On the back of a battery module is a spare DC socket for linking a second module. It is live at 240 V, so while nothing is plugged in it has to be closed, and only a tool may open it. Please design the closure. Volume is 2,000 a year.

Measured from the socket's centre, seen from behind: the opening in the steel panel is 12.4 mm wide and 42.4 mm high, and the socket ends flush with the panel. Two countersunk screw heads, 5.5 mm across and also flush, lie 11 mm to the left and right. The panel has M3 threads 7 mm to the right, 27 mm above and below.

Free space reaches 33.5 mm down to the case's underside, 26 mm to the right, 31 mm to the left and 56 mm up. Staff work here by feel among cables. Any outer metal must have an earth path of 0.1 ohm at most; the panel itself is earthed.

Socket and screw heads are flush with the panel, so a flat plate can close the opening without a gap for a finger. It measures 33.5 x 65 mm and overlaps the opening by more than 10 mm all round. That also hides the socket's own screws, and it stays within the 33.5 mm down to the case's underside.

Two 3.4 mm holes match the panel's M3 threads, so a screwdriver is needed to reach the live poles.

A plate lying flat on a panel is hard to pick up by feel. The right-hand edge is therefore folded out into a lip, 8 mm high and 48 mm long, which gives the fingers a hold once the screws are out.

The material is 1.2 mm DC01 steel, cut by laser, folded, tumbled to take off the burrs that hands would meet, and powder coated. The flat plate's four corners are rounded to 1.5 mm. The lip's two outer corners stand 8 mm out from the panel, where hands and cables pass, and square ones could scratch a hand or catch a cable. They are therefore rounded to 3 mm in the laser-cut blank. The contact faces are masked from the powder, so the screws connect the cover to the earthed panel.

CAD program (OpenSCAD, mm):

```openscad
// Input cover.

$fn = 96;

T = 1.2;  // sheet thickness
R = 1.2;  // inside bend radius
RELIEF = 3;
INPUT_W = 33.5;
INPUT_H = 65;
INPUT_SCREWS = [[7, -27], [7, 27]];
CORNER_R = 1.5;
FLANGE_H = 8;
FLANGE_W = 48;
FLANGE_R = 3;  // outer corners, which hands and cables meet
SCREW_D = 3.4;
eps = 0.01;

function arc(c, r, from, to, n = $fn / 4) =
    [for (i = [0 : n]) let (a = from + (to - from) * i / n) c + r * [cos(a), sin(a)]];

module rounded_rectangle(w, h, r) {
    offset(r = r) square([w - 2 * r, h - 2 * r], center = true);
}

// A strip along y, running out to x = w and folded up to z = h.
module folded(length, w, h) {
    bend = [w - R - T, R + T];
    rotate([90, 0, 0])
        linear_extrude(length, center = true)
            polygon(concat(
                [[0, 0]],
                arc(bend, R + T, -90, 0),
                [[w, h], [w - T, h]],
                arc(bend, R, 0, -90),
                [[0, T]]
            ));
}

module pierce(places, d, depth = T) {
    for (p = places)
        translate([p[0], p[1], -eps])
            cylinder(d = d, h = depth + 2 * eps);
}

difference() {
    union() {
        translate([-RELIEF / 2, 0, 0])
            linear_extrude(T)
                rounded_rectangle(INPUT_W - RELIEF, INPUT_H, CORNER_R);
        intersection() {
            folded(FLANGE_W, INPUT_W / 2, FLANGE_H);
            rotate([90, 0, 90])  // only the upper half meets the lip
                linear_extrude(INPUT_W)
                    rounded_rectangle(FLANGE_W, 2 * FLANGE_H, FLANGE_R);
        }
    }
    pierce(INPUT_SCREWS, SCREW_D);
}
```
